Three motor leads, 3 mm thick and 4.5 mm apart in a row, come down from a drone's open, rain-washed motor into the dry housing of its speed controller, and this part has to keep the water out where they pass. Taking the underside of the housing's roof as datum, they go through a round-ended slot, 15 x 4.5 mm at its lower edge, first in the 2.5 mm roof and then in the 2 mm floor of the motor base on top of it; both slots widen slightly upwards. A plug is bonded under the roof afterwards, with a recess 1.2 mm deep and 18.4 x 7.9 mm round the slot, and 12,000 sets are built a year.

Sealing three leads and a slot at once is work for one rubber plug. EPDM stands rain, washing and warmth, and the piece is small and simple enough to press in a mould that parts under its flange.

The body is 0.2 mm larger than the slot all round, so it is squeezed at the lower edge of both slots, and that squeeze closes its three 3 mm holes on the leads. It is 5 mm high, which takes it through roof and motor floor together and 0.5 mm beyond, so the joint between the two is sealed as well. A 0.4 mm chamfer leads it in from below.

The flange, 1.2 mm thick and 18 x 7.5 mm, stops it at the roof and fills the depth of the plug's recess, so the plug keeps it from being pushed back out.

CAD program (build123d, mm):

```python
"""Phase seal. Takes the three phase leads through the housing's roof and the motor's base; its flange lies under z = 0."""

from build123d import *

PHASE_PITCH = 4.5
PHASE_D = 3
PHASE_SLOT = (4.5, 15)
PHASE_SEAL = (5, 1.2, 0.2)  # height, flange, squeeze

(wide, long), (high, flange, squeeze) = PHASE_SLOT, PHASE_SEAL
with BuildPart() as seal:
    with BuildSketch():
        SlotOverall(long + 2 * squeeze, wide + 2 * squeeze, rotation=90)
    extrude(amount=high)
    chamfer(seal.faces().sort_by(Axis.Z)[-1].edges(), 0.4)
    with BuildSketch():
        SlotOverall(long + 3, wide + 3, rotation=90)
    extrude(amount=-flange)
    with GridLocations(0, PHASE_PITCH, 1, 3):
        Hole(PHASE_D / 2)

result = seal.part
```
